- Floor of a survey quadcopter's centre box; ties the arm roots together under the electronics. 120 a year.
- Datum: plate centre, x right, y rear, mm.
- Arms leave on the diagonals. Each has two aluminium clamps, 36 wide and 6 thick, standing 82 and 111 out. Each clamp has M2.5 screws 15 either side and a 2 mm locating pin between them.
- Four walls, 1.5 thick, mid-plane 89.25 out; two tabs each, 18 long, centred at ±29.5.
- Payload (1.1 kg) hangs on M3 studs at (±45, ±46), 6 long, which screw into pillars above.
- M3 screws: power board (30.5 and 79.5, ±31.5), tray (±14, ±35).
- Two plugs pass within 8 x 30 at (79.8, 0); a 1.5 mm cord at (-20, -8).
- The clamp screws also pass through the box's top plate, 2.5 thick, with a gap of 30 between the plates.
- Full thrust, 25 N a rotor, presses each inner clamp down with 210 N.
- Outdoors, dew.

The plate carries live electronics and is needed in small numbers, so I rout it from phenolic laminate, which insulates and needs no tooling. All holes and the outline come from one set-up.

The 210 N spreads over a clamp foot of 36 x 6, about 1 MPa, so the foot doesn't crush the plate. Bending is the harder test, and the screws beside the foot don't prevent it, as they move with the clamp. The outer clamp lifts with 235 N, which is the 210 N and the rotor's 25 N, so each arm bends the box with 235 N x 29 mm, or 6.8 N m. Floor and top plate, 32 apart between their middles, take this as a pull and a push of 210 N. Through the inner clamp's holes and the two wall slots in line with them the floor has 87 x 2 left, so the pull is 1.2 MPa. That holds only while the clamp screws are tight and the two plates work as a pair: alone, the floor would bend at about 120 MPa, near the strength of phenolic laminate. With tight screws two millimetres is enough, and it leaves 4 mm of each payload stud in its pillar.

The outline is 186 square with its corners cut at 114 from the centre, flush with the outer clamps. The pin holes are 2.1 so that the pins set each arm's direction; the screws have clearance at 2.7 and 3.2.

The wall slots are 1.7 wide and 18 long between the centres of their round ends, so a square tab goes in without filing. They leave 2.9 mm of plate outside them. The plug window is 9 x 32, with 1.1 mm corners for the cutter.

CAD program (build123d, mm):

```python
"""Bottom plate."""

from math import cos, radians, sin, sqrt
from build123d import *

THICK = 2
THIN = 1.5
CLEAR = {2.5: 2.7, 3: 3.2}  # clearance holes
ARM_ANGLES = (225, 315, 45, 135)  # front left, front right, rear right, rear left
BOX_HALF = 93
BOX_CORNER = 114
PANEL_OUT = 90
TAB_X = 29.5
TAB_L = 18
TAB_SLOT = 1.7
PILLAR_X = 45
PILLAR_Y = 46
CORD_ANCHOR = (-20, -8)
CLAMP_R = (82, 111)
CLAMP_BOLT = 15
PIN_HOLE = 2.1
POWER_X = 55
POWER_BOLTS = (49, 63)
BELLY_PORT_X = 24.8
BELLY_WINDOW = (9, 32)
TRAY_BOLTS = (28, 70)


def corners(x, y):
    return [(x, -y), (x, y), (-x, y), (-x, -y)]


def polar(r, angle):
    return r * cos(radians(angle)), r * sin(radians(angle))


def on_arm(angle, r, across=0):
    return tuple(a + b for a, b in zip(polar(r, angle), polar(across, angle + 90)))


def octagon(x, y, corner):
    cut = corner * sqrt(2)
    return [(x, y0 := cut - x), (x0 := cut - y, y), (-x0, y), (-x, y0), (-x, -y0), (-x0, -y), (x0, -y), (x, -y0)]


def holes(places, d):
    """Round holes in the sketch that is being drawn."""
    add([Pos(*place) * Face(Wire.make_circle(d / 2)) for place in places], mode=Mode.SUBTRACT)


CLAMP_BOLTS = [on_arm(a, r, side * CLAMP_BOLT) for a in ARM_ANGLES for r in CLAMP_R for side in (-1, 1)]
CLAMP_DOWELS = [on_arm(a, r) for a in ARM_ANGLES for r in CLAMP_R]
PILLARS = corners(PILLAR_X, PILLAR_Y)
TAB_SLOTS = [Rot(0, 0, a) * Pos(side * TAB_X, PANEL_OUT - THIN / 2) for a in (0, 90, 180, 270) for side in (-1, 1)]
POWER_HOLES = corners(POWER_BOLTS[0] / 2, POWER_BOLTS[1] / 2)
POWER_SCREWS = [(POWER_X + x, y) for x, y in POWER_HOLES]
TRAY_SCREWS = corners(TRAY_BOLTS[0] / 2, TRAY_BOLTS[1] / 2)

with BuildPart() as plate:
    with BuildSketch():
        Polygon(*octagon(BOX_HALF, BOX_HALF, BOX_CORNER), align=None)
        with Locations(*TAB_SLOTS):
            SlotCenterToCenter(TAB_L, TAB_SLOT, mode=Mode.SUBTRACT)
        with Locations((POWER_X + BELLY_PORT_X, 0)):
            RectangleRounded(*BELLY_WINDOW, 1.1, mode=Mode.SUBTRACT)
        holes(CLAMP_BOLTS + [CORD_ANCHOR], CLEAR[2.5])
        holes(CLAMP_DOWELS, PIN_HOLE)
        holes(PILLARS + POWER_SCREWS + TRAY_SCREWS, CLEAR[3])
    extrude(amount=THICK)

result = plate.part
```
